A lift carriage reports its height by darkening two slotted optical sensors, and this is the flag that does it. Measure from the carriage's flat rear face, its underside and its centreline. The sensors' slots are 6 wide, centred 20.5 to the side, and run from 2.3 to 9.3 behind the face; the sensor bodies cover 13.8 to 27.2 to the side. At the measuring height the lower beam crosses 16 above the underside and must be clear. At the rinsing height it crosses 1 above, and at the top the upper beam crosses 14 above: both must be dark. The carriage has two M3 threads, 31 to the side, 3.5 and 11.5 up. Damp air, no load. 200 a year.

The beams set the height. The flag must cover 1 and 14 above the underside and be gone by 16, so it runs from 0 to 15, with 1 mm in hand each time.

It is an angle of 1.5 mm stainless, laser-cut, bent once and tumbled. Stainless needs no coating in damp air, and no coating can flake into the sensors.

The vane stands 8.5 off the carriage, 0.8 short of the slot's floor, with 2.25 of air on either side. The foot passes in front of the sensors, where 1.5 mm of sheet leaves 0.8. Screw heads would not fit there, so the foot runs 15 mm outward and puts them beside the sensor bodies. The holes are 3.4, which lets the flag be shifted a little before it is tightened.

The part in build123d (millimetres):

```python
"""Lift flag. x counts from the carriage's rear face; y = 0 lies 19.75 to the side of its centreline, and z = 0 lies 7.5 above its underside."""

from build123d import *

CLEAR = {3: 3.4, 4: 4.5}
SHEET_T = 1.5
BEND_R = 1.5
LIFT_LOW = -15
VANE_Y = 20.5
VANE_H = -LIFT_LOW
VANE_L = 8.5
VANE_FOOT = 15
VANE_SCREW_Y = 31
VANE_SCREW_PITCH = 8
PX = (1, 0, 0)


def facing(point, way):
    """A place whose z points that way."""
    return Plane(point, z_dir=way).location


def bent_section(points, t, radii, plane):
    """The section of a bent sheet: one face runs through the points, the metal lies to its left, radii are the inner ones."""
    line = [Vector(*p) for p in points]
    ways = [(b - a).normalized() for a, b in zip(line, line[1:])]
    left = [Vector(-w.Y, w.X) for w in ways]
    mitres = [left[0], *((a + b) / (1 + a.dot(b)) for a, b in zip(left, left[1:])), left[-1]]
    other = [p + m * t for p, m in zip(line, mitres)]
    with BuildSketch() as section:
        Polygon(*[(p.X, p.Y) for p in line + other[::-1]], align=None)
        for k, r in enumerate(radii):
            outside, inside = (line, other) if ways[k].cross(ways[k + 1]).Z > 0 else (other, line)
            fillet(section.vertices().sort_by_distance(inside[k + 1])[0], r)
            fillet(section.vertices().sort_by_distance(outside[k + 1])[0], r + t)
    return plane * section.sketch


with BuildPart() as flag:
    extrude(bent_section([(0, VANE_FOOT), (0, 0), (VANE_L, 0)], SHEET_T, [BEND_R], Plane.XY), VANE_H / 2, both=True)
    with Locations(*[facing((0, VANE_SCREW_Y - VANE_Y + SHEET_T / 2, s * VANE_SCREW_PITCH / 2), PX) for s in (-1, 1)]):
        Hole(CLEAR[3] / 2)

result = flag.part
```
